- Job: a beam across the boat, under the central pod of a catamaran. Both hulls plug into its ends.
- Datum: the beam's middle.
- Hull frames: a 20 mm round steel spigot enters each end and reaches in to 215 mm from the middle. It runs in a plain bush made to suit the beam. An 8 mm pin crosses it fore and aft at 245 mm.
- Pod: clamps for a 40 mm round beam, 24 mm wide, at ±215 mm.
- Trolley: cradles for the same 40 mm round at ±182 mm.
- Room: the frames' legs begin 316 mm from the middle.
- Load in a 2 g bump: each spigot presses down with 0.88 kN at the beam's end and inward with 0.97 kN, and each clamp presses down with 0.3 kN.
- Spray and salt water.
- 80 a year.

Clamps and cradles want a plain 40 mm round, and the ends must be hollow for the spigots. That is drawn tube: 6061-T6 with a 3 mm wall, sawn, drilled and anodised. It needs no welding, so it keeps its full temper.

I make it 540 mm long. The ends then lie 270 mm out, which gives each spigot 55 mm of engagement and leaves 46 mm to the frame's leg.

On the trolley the end overhangs its cradle by 88 mm, and the clamp by 33 mm. The bending stress is (880 × 88 + 300 × 33) / 3,003 mm³ = 29 MPa, and the inward push adds about 3 MPa.

The 8.2 mm pin holes run fore and aft, so they sit at mid height, where vertical bending stresses the wall least.

The model, in CadQuery:

```python
"""Crossbeam, drawn along z from one end, so its middle is at z = 270; x runs fore and aft."""

import cadquery as cq

PIN_HOLE = 8.2
BEAM_D = 40
BEAM_WALL = 3
BEAM_HALF = 270
BEAM_PIN_X = 245
SIDES = (1, -1)


def tube(d, wall, length):
    return cq.Workplane("XY").circle(d / 2).circle(d / 2 - wall).extrude(length)


pin_holes = (
    cq.Workplane("YZ", origin=(0, 0, BEAM_HALF))
    .pushPoints([(0, s * BEAM_PIN_X) for s in SIDES])
    .circle(PIN_HOLE / 2)
    .extrude(BEAM_D / 2 + 1, both=True)
)

beam = tube(BEAM_D, BEAM_WALL, 2 * BEAM_HALF).cut(pin_holes)

result = beam
```
